Design the port side plate of a 25 kg underwater ROV that stands on its two side plates; 240 N of lifting load passes through each, in sea water, 40 a year. With x forward and z up from the deck, neighbours meet its inner face with pilots 19 to 20 mm deep for 4.8 x 32 mm countersunk tapping screws: z = 20 at x = -204, -174, -144, -114, 108, 138, 168; z = 272 at -197, -167, -137, -107, 109, 139, 169; z = 192.5 at 150, 171; x = 0 at z = 214, 227, 240; x = 217.5 at 201, 260; x = -221 at 44.5, 103.5. M4 trim weights sit at (108, 56) and (-170, 113), 4.8 mm cable-tie pegs at (185, 71) and (206, 166), a thruster's end pokes 5 mm past the inner face near x = 0, z = 75 to 92, and a stern duct at x = -152 to -232, z = 180, wants open water beside it. A foam float lies 0.5 mm off the inner face, from x = -250 to 257 and z = 279.5 to 374.

The plate is a flat piece with many holes on one face, so I rout it from polypropylene sheet. It doesn't corrode, and it is lighter than water.

At 15 mm thick it leaves 17 mm of each 32 mm screw in the neighbour's pilot. All screw heads are countersunk flush, so nothing catches on a wall.

The lower edge has an arch 168 mm wide. It clears the thruster's end and leaves two long feet for standing. A notch in the stern edge, from about z = 112 to 256, opens the side of the duct to the water. Five windows with rounded corners take out material between the screw rows and let hands and water through.

The two peg holes are blind, 7 mm deep from the inner face, so the outside stays closed there. Both faces have their edges rounded by 3 mm for hands and ropes.

CAD program (FreeCAD, mm):

```python
"""Port plate. In the result x runs aft, y up from the soles of the feet and z outward from the inner face; the lists below give (x forward, height)."""

import math
import FreeCAD as App
import Part
from FreeCAD import Vector

SIDES = (-1, 1)  # below and above a lamp's middle
CLEAR = {2: 2.4, 3: 3.4, 4: 4.5, 5: 5.5, 6: 6.6}
SINK = {2: 4.5, 3: 6.8, 4: 9.1}  # countersinks for ISO 10642
SHEET = 15
EDGE_R = 3
SCREW_HEAD = 9.3
SCREW_CLEAR = 5.0
SIDE_OUTLINE = [(-262, 376, 26), (-262, 256, 25), (-117, 256, 25), (-117, 144, 22), (-262, 112, 26), (-262, 52, 90), (-246, 0, 28), (-84, 0, 25), (-84, 136, 20),
                (0, 190, 20), (84, 136, 20), (84, 0, 25), (188, 0, 25), (265, 314, 100), (265, 376, 26)]
SIDE_WINDOWS = [[(-84, 256, 23), (-84, 175, 23), (41, 256, 23)],
                [(-41, 256, 24), (177, 115, 21), (192, 177, 16), (128, 177, 24), (128, 256, 25)],
                [(160, 256, 16), (160, 211, 16), (195, 211, 16), (195, 256, 16)],
                [(117, 113, 10), (117, 42, 20), (165, 42, 12), (173, 77, 12)],
                [(-117, 116, 25), (-198, 98, 20), (-198, 42, 30), (-117, 42, 20)]]
BOTTOM_Z, BOTTOM_T, BOTTOM_X = 10, 20, (-204, -174, -144, -114, 108, 138, 168)
FLOOR_Z = BOTTOM_Z + BOTTOM_T
DECK_Z, BOW_DECK_X, STERN_DECK_X = 264.5, (109, 139, 169), (-197, -167, -137, -107)
CROSSBAR_Z, CROSSBAR_X = 185, (150, 171)
FOOT_Z = (214, 227, 240)  # screws into the foot of a vertical thruster's shroud
WEIGHT_AT = [(108, 56), (-170, 113)]
LOOM_FOOT = (173, FLOOR_Z + 6)
LOOM_KNEE = (213, 152)
LOOM_TOP = (198, 181)
LOOM_LEGS = [(Vector(*a), Vector(*b) - Vector(*a), share) for a, b, share in ((LOOM_FOOT, LOOM_KNEE, 0.3), (LOOM_KNEE, LOOM_TOP, 0.47))]  # each has a tie so far along it
LOOM_AT = [tuple(start + run * share)[:2] for start, run, share in LOOM_LEGS]
PEG_D = 4.8
PEG_L = 6
BOW_LAMP = (217.5, 230.5)
STERN_LAMP = (-221, 74)
LAMP_HANGERS = 29.5


def outline(corners):
    """The face inside corners (x, y, radius)."""
    spots, edges, ends = [Vector(*c[:2]) for c in corners], [], []
    for k, corner in enumerate(corners):
        here = spots[k]
        back, on = (spots[k - 1] - here).normalize(), (spots[(k + 1) % len(spots)] - here).normalize()
        half = math.acos(back.dot(on)) / 2
        leg = corner[2] / math.tan(half)
        ends.append((here + back * leg, here + (back + on).normalize() * (corner[2] * (1 / math.sin(half) - 1)), here + on * leg))
    for (start, middle, end), after in zip(ends, ends[1:] + ends[:1]):
        edges.append(Part.Arc(start, middle, end).toShape())
        edges.append(Part.LineSegment(end, after[0]).toShape())
    return Part.Face(Part.Wire(edges))


def sunk(d, head, depth, x, y):
    """The cutter for a countersunk hole at (x, y), its head at the outer face."""
    hole = Part.makeCylinder(d / 2, depth, Vector(x, y, SHEET - depth))
    return hole.fuse(Part.makeCone(0, head / 2, head / 2, Vector(x, y, SHEET - head / 2)))


SIDE_SCREWS = {"bottom": [(x, BOTTOM_Z + BOTTOM_T / 2) for x in BOTTOM_X],
               "decks": [(x, DECK_Z + SHEET / 2) for x in STERN_DECK_X + BOW_DECK_X] + [(x, CROSSBAR_Z + SHEET / 2) for x in CROSSBAR_X],
               "thruster": [(0, z) for z in FOOT_Z],
               **{name: [(x, z + s * LAMP_HANGERS) for s in SIDES] for name, (x, z) in (("bow lamp", BOW_LAMP), ("stern lamp", STERN_LAMP))}}
SIDE_HOLES = [p for row in SIDE_SCREWS.values() for p in row]


def make_starboard_plate():
    plate = outline(SIDE_OUTLINE).extrude(Vector(0, 0, SHEET))
    for window in SIDE_WINDOWS:
        plate = plate.cut(outline(window).extrude(Vector(0, 0, SHEET)))
    # the edges of both faces, without the upright ones between them
    rims = [e for e in plate.Edges if abs(e.CenterOfMass.z - SHEET / 2) > 1]
    plate = plate.makeFillet(EDGE_R, rims)
    holes = [sunk(SCREW_CLEAR, SCREW_HEAD, SHEET, x, y) for x, y in SIDE_HOLES]
    holes += [sunk(CLEAR[4], SINK[4], SHEET, x, y) for x, y in WEIGHT_AT]
    return plate.cut(holes)


plate = make_starboard_plate().mirror(Vector(0, 0, 0), Vector(1, 0, 0))
plate = plate.cut([Part.makeCylinder(PEG_D / 2, PEG_L + 1, Vector(-x, z, 0)) for x, z in LOOM_AT])

result = plate
Part.show(result)
```
